In a component taping machine, a heated sealing head is pressed down by an air cylinder and lifted again by two springs. Each spring needs a fixed rod to stand on. Heights are measured down from the underside of the fixed plate above the head.

- Plate: aluminium, 10 mm thick, with an M3 thread right through.
- Head, in its upper position: a 4.3 mm hole from 7 to 21 mm, then a 7.5 mm bore that is open at 39 mm. The spring pushes up on the step at 21 mm.
- Spring: 7 mm outside, 0.7 mm wire, 40 mm free. It must be 25 mm long with the head up, where it gives 7 N, and must not buckle.
- The head moves down 4 mm in work, about 7,000 times an hour. The cylinder's stroke is 5 mm. Pushed further, the head must be stopped before 6 mm.
- Fitted from below with a hand tool, after the spring.
- 120 a year.

The rod has to hang from the plate, pass through the moving head, carry the spring's lower end and stop the head. One turned piece of stainless steel 303 does all four, and needs no coating that the spring could rub off.

The upper part is 4 mm thick and runs free in the 4.3 mm hole. From 26.5 mm down it thickens to 5.2 mm. That step cannot enter the hole, so it stops the head after 26.5 − 21 = 5.5 mm, just beyond the cylinder's stroke. The same thick part guides the spring, whose inside is 7 − 2 × 0.7 = 5.6 mm.

The head of the rod begins at 46 mm, which leaves the spring its 25 mm. It is 7 mm across, as wide as the spring, and has a screwdriver slot that faces down.

The M3 end is 6 mm long with a 2.3 mm relief at the shoulder. At 4 mm of travel the spring gives 7 × 19 / 15 = 8.9 N, only 2 MPa on the relief's 4.2 mm². But so short an end loses its tension as it settles, and unlocked it can unscrew under 7,000 strokes an hour. Rod and spring would then drop out, so the thread gets a drop of medium-strength thread lock before it is screwed in, and a day to harden before the machine runs. The grade is one made to cure on stainless steel and aluminium too, where ordinary ones harden slowly or not fully. A screwdriver still gets the rod out.

The part in build123d (millimetres):

```python
"""Return rod, drawn upside down: z is the distance below the plate's underside."""

from build123d import *

LOW, HIGH = (Align.CENTER, Align.CENTER, Align.MIN), (Align.CENTER, Align.CENTER, Align.MAX)
SEAL_TRAVEL = 4
RETURN_SPRING = (0.7, 7, 25, 40)  # wire, outside, fitted, free; the two lift the head's 8 N with 14 N
RETURN_ROD_D, RETURN_SLEEVE_D, RETURN_STUD, RETURN_HEAD, RETURN_SEAT, OVERTRAVEL = 4, 5.2, (3, 6), 3, 21, 1.5  # the sleeve is the head's end stop; the stud is screwed in with thread lock
RETURN_SLOT = Vector(RETURN_SPRING[1], 1, 1.5)


def block(size, at=(0, 0, 0), align=LOW, mode=Mode.ADD):
    with Locations(at):
        Box(*size, align=align, mode=mode)


def driver_slot(size, z):
    block(size, (0, 0, z), HIGH, Mode.SUBTRACT)


def turned(*outline, mode=Mode.ADD):
    """Revolves an outline of (diameter, z) about z."""
    with BuildSketch(Plane.XZ) as half:
        Polygon(*[(d / 2, z) for d, z in outline], align=None)
    revolve(half.sketch, Axis.Z, mode=mode)


(stud, length), (_, head, fitted, _) = RETURN_STUD, RETURN_SPRING
stop, foot = RETURN_SEAT + SEAL_TRAVEL + OVERTRAVEL, RETURN_SEAT + fitted
with BuildPart() as rod:
    turned((0, -length), (stud - 0.6, -length), (stud, 0.3 - length), (stud, -1.5), (2.3, -1.5), (2.3, 0), (RETURN_ROD_D, 0), (RETURN_ROD_D, stop),
           (RETURN_SLEEVE_D, stop), (RETURN_SLEEVE_D, foot), (head, foot), (head, foot + RETURN_HEAD), (0, foot + RETURN_HEAD))
    driver_slot(RETURN_SLOT, foot + RETURN_HEAD)

result = rod.part
```
